- Carries a small motor and a switch on the closed end of an upturned paper cup, and leads the shaking into the cup's wall.
- Datum: centre of the cup's recessed floor, x along the motor's shaft. The floor is 0.3 mm board, flat over 53.2 mm; the opening above it is 53.3 mm across.
- Motor: lies on a flat from x = -0.5 to 24.5, 20.1 mm wide.
- Load: 2.1 N, rotating across the shaft at 100 Hz, at x = 35. No resonance near that.
- Switch: snaps into a 2 mm panel, cut-out 13.7 x 8.5 mm, bezel 15 x 10.5 mm. Centre 18 mm out, 120 degrees from x, long side square to the radius.
- The floor has a 28 x 10 mm window centred under the switch. Two 1.3 mm leads rise through it, one past each end of the switch, each in a 6 mm dab of glue.
- Yearly need: 30,000.

Stiffness decides this part. The cup's floor is only 0.3 mm thick, and bending stiffness goes with the cube, so a 2 mm board of equal modulus is about 300 times as stiff. I estimate the first resonance above 200 Hz, twice the running speed; that needs a test. Two millimetres is also the panel that the switch snaps into.

Greyboard does this, takes glue well, and is cut on a steel-rule die in one stroke, so every feature goes straight through. The disc is 53 mm across: it passes the 53.3 mm opening with 0.15 mm a side and covers nearly the whole floor, so the force reaches the wall all round.

The switch's cut-out leaves over 3 mm of board to the rim. The lead holes are 3 mm, 23 mm apart. There a 6 mm dab clears the bezel by 1 mm, and each hole stays 1 mm inside the end of the window.

The part in OpenSCAD (millimetres):

```openscad
// Motor deck.

$fn = 96;

deck_d = 53;  // it passes the opening above the cup's floor
deck_t = 2;
lead_hole_d = 3;  // one at each end of the switch
lead_hole_pitch = 23;
switch_r = 18;  // from the cup's axis
switch_az = 120;  // degrees from the motor's shaft; a push there doesn't tip the cup
cut_out_l = 13.7;  // the switch's cut-out in a 2 mm panel
cut_out_w = 8.5;

// the switch's place on the deck
module on_switch() {
    rotate(switch_az) translate([switch_r, 0]) rotate(-90) children();
}

linear_extrude(deck_t)
    difference() {
        circle(d = deck_d);
        on_switch() {
            square([cut_out_l, cut_out_w], center = true);  // takes the KCD11 rocker switch
            for (x = [-1, 1] * lead_hole_pitch / 2)
                translate([x, 0]) circle(d = lead_hole_d);
        }
    }
```
